Design the cover for the avionics opening in the top of a cargo multicopter's body. The opening is 200 × 480 mm with 30 mm corner radii, in a flat 2 mm aluminium plate. Six M4 threads surround it, at x = ±109 mm and y = −190, 0 and 190 mm from its centre. Switch nuts of 5 mm radius stand on the plate at y = −268 mm, and aerials of 6 mm radius at y = 272 mm; bolt heads of 5 mm radius stand at x = ±124.5 mm, y = ±63 mm. The lid sees sun, propeller wash and 0 to 35 °C, carries no load, and comes off for service. Ten a year.

A flat plastic sheet over a 200 × 480 mm hole would flutter in the wash, so the lid needs shape more than thickness. I thermoform it from 2 mm ASA, which stands sunlight. Ten a year justify one simple raised tool and no more.

The middle rises to 18 mm overall, with sides sloped at 45° so that the sheet stretches evenly and lifts off the tool. The crown's upper edge is rounded 8 mm outside, again for the sheet.

Around it lies a flat 18 mm rim, which makes the lid 236 × 516 mm. The screws sit in the middle of that rim, 9 mm from the opening and 9 mm from the edge. The rim ends at x = ±118 mm and y = ±258 mm, clear of bolt heads, switches and aerials. The holes are 5.5 mm for M4, because the plastic grows more than the aluminium under it.

CAD program (CadQuery, mm):

```python
"""Hatch lid."""

from math import radians, tan
import cadquery as cq

CLEAR = {3: 3.4, 4: 4.5, 5: 5.5, 6: 6.6}  # ISO 273 medium holes
HATCH_W, HATCH_L, HATCH_R = 200, 480, 30
LID_T, LID_H, LID_RIM, LID_SLOPE = 2, 16, 18, 16
LID_SCREWS = [(x, y) for x in (-109, 109) for y in (-190, 0, 190)]


def lid_crown(z, grow=0.0):
    """The raised middle of the lid, standing on z."""
    bottom, top = (
        cq.Sketch()
        .rect(HATCH_W + 2 * (grow - inset), HATCH_L + 2 * (grow - inset))
        .vertices()
        .fillet(HATCH_R + grow - inset)
        .reset()
        for inset in (0, LID_SLOPE)
    )
    return (
        cq.Workplane("XY", origin=(0, 0, z))
        .placeSketch(bottom, top.moved(cq.Location((0, 0, LID_H))))
        .loft()
        .faces(">Z")
        .edges()
        .fillet(6 + z)
    )


outside, inside = lid_crown(LID_T, LID_T * tan(radians(45 / 2))), lid_crown(0)
lid = (
    cq.Workplane("XY")
    .box(HATCH_W + 2 * LID_RIM, HATCH_L + 2 * LID_RIM, LID_T, centered=(True, True, False))
    .edges("|Z")
    .fillet(LID_RIM)
    .union(outside)
    .cut(inside)
    .faces("<Z")
    .workplane(origin=(0, 0, 0))
    .pushPoints(LID_SCREWS)
    .hole(CLEAR[5])  # M4, with room for the plastic to move
)

result = lid
```
